The shaft of a 100 W servo motor turns at 3000 rpm, carries the magnet and drives a worm that is bonded onto its front end; peak torque is 0.95 N m and the worm's thrust 240 N both ways. Behind the motor's face (ahead of it is minus), the worm's 8 mm bore covers -27 to -2.3 mm (the shaft ends at -25) and butts on a 0.8 mm retaining ring, the front bearing (8 mm bore, inner ring 12.5 outside) lies from -1.5 to 9.5, a ring magnet of 14 mm bore from 16 to 50, the rear bearing (6 mm bore) from 59 to 64, and an encoder hub of 5 mm bore starts at 69.5, with an M2.5 set screw at 73.5. All these must run true to each other, and 1,000 shafts are needed a year.

Everything on this shaft must run true, so it is C45 turned from both ends and ground between centres, with a 60° centre hole in each end.

- Diameters fall from a collar at the magnet's front toward both ends, so each piece slides on from its own side: 8 mm in front; 8, 6 and 5 behind.
- Under the worm the shaft is 7.98 mm, which leaves a film for the adhesive.
- An 11 mm shoulder behind the front bearing and a ring groove ahead of it lock the shaft both ways. The groove is 7.6 mm across, and peak torque gives 16 x 950/(π x 7.6³) = 11 MPa there.
- A 15.5 mm collar, 1 mm thick, stops the magnet at 16 mm. The seat is 13.94 mm, again for adhesive.
- A flat 6 mm long, 2.1 mm off the axis, lies under the set screw. It sets the encoder's angle, and the magnet can be magnetised from it.

The part in build123d (millimetres):

```python
"""Rotor shaft."""

import math
from build123d import *

SLIP, CLOSE_SLIP, GLUE_GAP = 0.03, 0.01, 0.02  # off the shaft's diameter: under the magnet (taken twice), under the encoder's hub, and under the worm
EDGE, LEAD_IN = 0.3, 0.5
FRONT_BEARING = (8, 22, 11, 12.5)  # 30/8-2RS C2, two rows in angular contact: takes the worm's thrust both ways, with 0.011 of end play at most
REAR_BEARING = (6, 15, 5, 8.9)  # 696-2RS
ROTOR_RING = (7.6, 0.8, 0.9, 1.5)  # DIN 471, 8
CENTRE_D = 2.5  # centre holes
MOTOR_W = 40
PILOT_H = 2.5
FLANGE_LIP_T = 1
FRONT_S = FLANGE_LIP_T - PILOT_H  # front face of the front bearing
FRONT_END = FRONT_S + FRONT_BEARING[2]
REAR_S = 59  # front face of the rear bearing
SHEET_T = 0.5
SHEETS = 68
STACK_S = 16
STACK_L = SHEETS * SHEET_T
STACK_END = STACK_S + STACK_L
MOTOR_SHAFT_D, MOTOR_SHAFT_L = FRONT_BEARING[0], 25
SHOULDER_D, STOP_D, STOP_L, TAIL_SHAFT_D = 11, 15.5, 1, 8
MAGNET_BORE = 14
HUB_BORE = 5
HUB_S = 69.5
SET_SCREW_AT = 4
TAIL_STEP, ROTOR_END = HUB_S - 0.5, 78  # the hub slides, and is locked with a feeler between disc and mask
FLAT_Y, FLAT_L = 2.1, 6  # under the hub's screw: it clocks the disc, and the magnet is magnetised from it
STANDING = (Align.CENTER, Align.CENTER, Align.MIN)


def slope(degrees):
    return math.tan(math.radians(degrees))


def on_top(x, s, y=MOTOR_W / 2):
    """A plane that faces up, y above the shaft's axis and s behind the motor's face; if y isn't given, it lies on the motor's top."""
    return Plane((x, y, s), x_dir=(1, 0, 0), z_dir=(0, 1, 0))


def steps(*sections):
    """The side of a stepped shaft or bore as (diameter, z) points. Each section: diameter, from, to, and the chamfers at its ends (negative in a bore)."""
    points = []
    for d, start, end, first, last in sections:
        way = math.copysign(1, end - start)
        points += [(d - 2 * first, start), (d, start + way * abs(first))] if first else [(d, start)]
        points += [(d, end - way * abs(last)), (d - 2 * last, end)] if last else [(d, end)]
    return points


def half_section(outside, inside=None):
    """The sketch that is revolved about z: what lies between two sides, or between one and the axis."""
    inside = inside or [(0, outside[0][1]), (0, outside[-1][1])]
    with BuildSketch(Plane.XZ) as section:
        with BuildLine():
            Polyline(*dict.fromkeys((d / 2, z) for d, z in [*outside, *inside[::-1]]), close=True)
        make_face()
    return section.sketch


def centre_hole(z, way):
    """The side of a 60 degree centre hole in the end at z."""
    return [(CENTRE_D, z), (0, z + way * CENTRE_D / 2 / slope(30))]


ROTOR_GROOVE = FRONT_S - ROTOR_RING[1]
ROTOR_GROOVE_END = ROTOR_GROOVE + ROTOR_RING[2]
ROTOR_SIDE = steps((MOTOR_SHAFT_D - GLUE_GAP, -MOTOR_SHAFT_L, ROTOR_GROOVE, LEAD_IN, 0), (MOTOR_SHAFT_D, ROTOR_GROOVE, FRONT_END, 0, 0),
                   (SHOULDER_D, FRONT_END, STACK_S - STOP_L, EDGE, 0), (STOP_D, STACK_S - STOP_L, STACK_S, EDGE, 0), (MAGNET_BORE - 2 * SLIP, STACK_S, STACK_END, 0, EDGE),
                   (TAIL_SHAFT_D, STACK_END, REAR_S, 0, EDGE), (REAR_BEARING[0], REAR_S, TAIL_STEP, 0, EDGE), (HUB_BORE - CLOSE_SLIP, TAIL_STEP, ROTOR_END, 0, EDGE))

with BuildPart() as shaft:
    revolve(half_section(ROTOR_SIDE), Axis.Z)
    revolve(half_section(*[[(d, ROTOR_GROOVE), (d, ROTOR_GROOVE_END)] for d in (MOTOR_SHAFT_D + 1, ROTOR_RING[0])]), Axis.Z, mode=Mode.SUBTRACT)
    for z, way in ((-MOTOR_SHAFT_L, 1), (ROTOR_END, -1)):
        revolve(half_section(centre_hole(z, way)), Axis.Z, mode=Mode.SUBTRACT)
    with Locations(on_top(0, HUB_S + SET_SCREW_AT, FLAT_Y)):
        Box(HUB_BORE, FLAT_L, HUB_BORE, align=STANDING, mode=Mode.SUBTRACT)

result = shaft.part
```
